Two cameras and a radar in a robot's sensor head must keep their aim relative to each other through knocks and door sills. They weigh 50 g together and are screwed on from behind with M3. Heights are from the centre of the tower's round foot, which is 77 mm above its lowest point; sideways is from its centre line. The radar, 56 x 38 mm, has threads at (±22, 173), the depth camera, 71 x 14 mm, at (±22, 208), and the colour camera, 26 x 18 mm, at (±9.5, 231). Each has its cable at the centre of its back. The cover round them offers four M3 posts at (±37, 172) and (±23, 226), and leaves about 50 mm to either side at height 190, less above and below. It is dry inside. Production is 200 a year.

One flat plate puts all three sensors on the same plane, so their aim depends on its flatness and not on separate brackets. With only 50 g to hold, 3 mm of 6061-T6 is ample, and it stays flat when the screws are tightened.

Every feature is a through hole, so the laser cuts the whole part in one go: ten 3.4 mm holes for M3 screws, four of them to the cover, and three 9 mm holes where the cables leave the sensors' backs. The outline is 86 mm wide at its middle and narrows towards both ends, as the cover does, with 4 mm corners. Tumbling takes off the burrs, so cables don't chafe at the holes.

The model, in CadQuery:

```python
"""Sensor carrier. Keeps both cameras and the radar in line. Drawn lying down: y is the height, and the sensors sit on the upper face, at z = 3"""

import cadquery as cq

CLEAR = {3: 3.4, 4: 4.5, 5: 5.5, 6: 6.6}


def both(points):
    """The points and their mirror images to the left."""
    return [(s * x, y) for x, y in points for s in ((1, -1) if x else (1,))]


DEPTH_Z = 208
LENS_Z = 231
RADAR_Z = 173
CARRIER_T = 3
CARRIER_WAY = 9
CARRIER_EDGE = [(31, 150), (43, 163), (43, 205), (29, 233), (14, 242)]
CARRIER_SCREWS = both([(37, 172), (23, 226)])
SENSOR_SCREWS = {"depth": both([(22, DEPTH_Z)]), "wide": both([(9.5, LENS_Z)]), "radar": both([(22, RADAR_Z)])}


def symmetric(points):
    """A right half and its mirror image, as one run of points."""
    return [*points, *((-x, y) for x, y in reversed(points))]


carrier = (
    cq.Workplane("XY")
    .polyline(symmetric(CARRIER_EDGE))
    .close()
    .extrude(CARRIER_T)
    .edges("|Z")
    .fillet(4)
    .faces(">Z")
    .workplane(origin=(0, 0, 0))
    .pushPoints(CARRIER_SCREWS + sum(SENSOR_SCREWS.values(), []))
    .hole(CLEAR[3])
    .pushPoints([(0, z) for z in (DEPTH_Z, LENS_Z, RADAR_Z)])
    .hole(CARRIER_WAY)
)

result = carrier
```
